A hand lever under a lift's sliding shelf locks it in place. This block hangs the lever from the shelf. Datum: the lever's pivot; y points to the operator.

- Shelf underside 78 mm above; two M6 screws come down through its 10 mm plate at y −35 and 55.
- Lever: 16 mm round bar along y, its tail ending at y −47, on a 6 mm cross pin. Its front swings down 4 degrees, where the block must stop it.
- A spring, 11 mm in diameter and 28 mm long as fitted, presses the tail down at y −35.
- The lever is held sideways 194 mm ahead, with up to 190 N.
- Two rubber buffers with M6 studs, one each side, at y 15, 43 mm up.
- Platform tubes limit the block to y −105 to 77.

The shelf carries it at every move. 400 a year.

The sideways load acts far ahead of the block and tries to twist the lever out of line. A pin alone can't resist that, so the lever lies in a slot 16.5 mm wide that guides it for 117 mm. The 190 N then becomes about 390 N at the slot's front and 200 N at the tail, on walls nearly 10 mm thick.

The block is sawn from 6061 flat bar, 36 × 120 × 91 mm, slotted and bored on a mill, drilled in a jig and anodised. Aluminium suits it because it travels with the shelf.

The slot is open below, so the lever goes in from underneath. Its roof is 11.3 mm above the pivot, just where the tail arrives after 4 degrees, and so serves as the stop. A 12 mm bore, 25 mm deep in that roof, houses the spring. One M6 thread right through takes both buffers, and two blind threads in the top take the shelf's screws.

CAD program (CadQuery, mm):

```python
"""Lock block."""

from math import cos, radians, tan
import cadquery as cq

PITCH = {4: 0.7, 5: 0.8, 6: 1, 8: 1.25, 10: 1.5, 12: 1.75}


def slope(angle):
    return tan(radians(angle))


SHELF_T = 10
PROUD = 3  # the shelf's top above the platform's fixed top, from which SIDE_Z and LOCK_Z are measured
SIDE_Z = -42
LOCK_Z = -85
LOCK_D = 16
LOCK_TAIL = 47
LOCK_SPRING = 35
LOCK_SWING = 4
LOCK_BLOCK = (36, 120, 91)
SLOT_TOP = LOCK_D / 2 / cos(radians(LOCK_SWING)) + LOCK_TAIL * slope(LOCK_SWING)
LOCK_SCREWS = [(0, -35), (0, 55)]
BUFFER = (15, SIDE_Z - LOCK_Z)


def blind(d, depth):
    """Blind threads, drilled three pitches deeper."""
    core = d - PITCH[d]
    drilled = depth + 3 * PITCH[d]
    return (
        cq.Workplane("XZ")
        .polyline([
            (0, 0),
            (d / 2, 0),
            (d / 2, -depth),
            (core / 2, -depth),
            (core / 2, -drilled),
            (0, -drilled - core / 2 / slope(59)),
        ])
        .close()
        .revolve(360, (0, 0), (0, 1))
    )


(w, d, h), top = LOCK_BLOCK, PROUD - SHELF_T - LOCK_Z

body = cq.Workplane("XY").box(w, d, h).translate((0, d / 2 - LOCK_TAIL - 3, top - h / 2))

slot = (
    cq.Workplane("XY", origin=(0, 0, -h))
    .rect(LOCK_D + 0.5, 2 * d)
    .extrude(SLOT_TOP + h)
)
cross_holes = (
    cq.Workplane("YZ")
    .pushPoints([(0, 0), BUFFER])
    .circle(6 / 2)
    .extrude(w / 2, both=True)
)
spring_hole = (
    cq.Workplane("XY", origin=(0, -LOCK_SPRING, SLOT_TOP))
    .circle(12 / 2)
    .extrude(25)
)
body = body.cut(slot).cut(cross_holes).cut(spring_hole)

thread = blind(6, 13)
for x, y in LOCK_SCREWS:
    body = body.cut(thread.translate((x, y, top)))

result = body
```
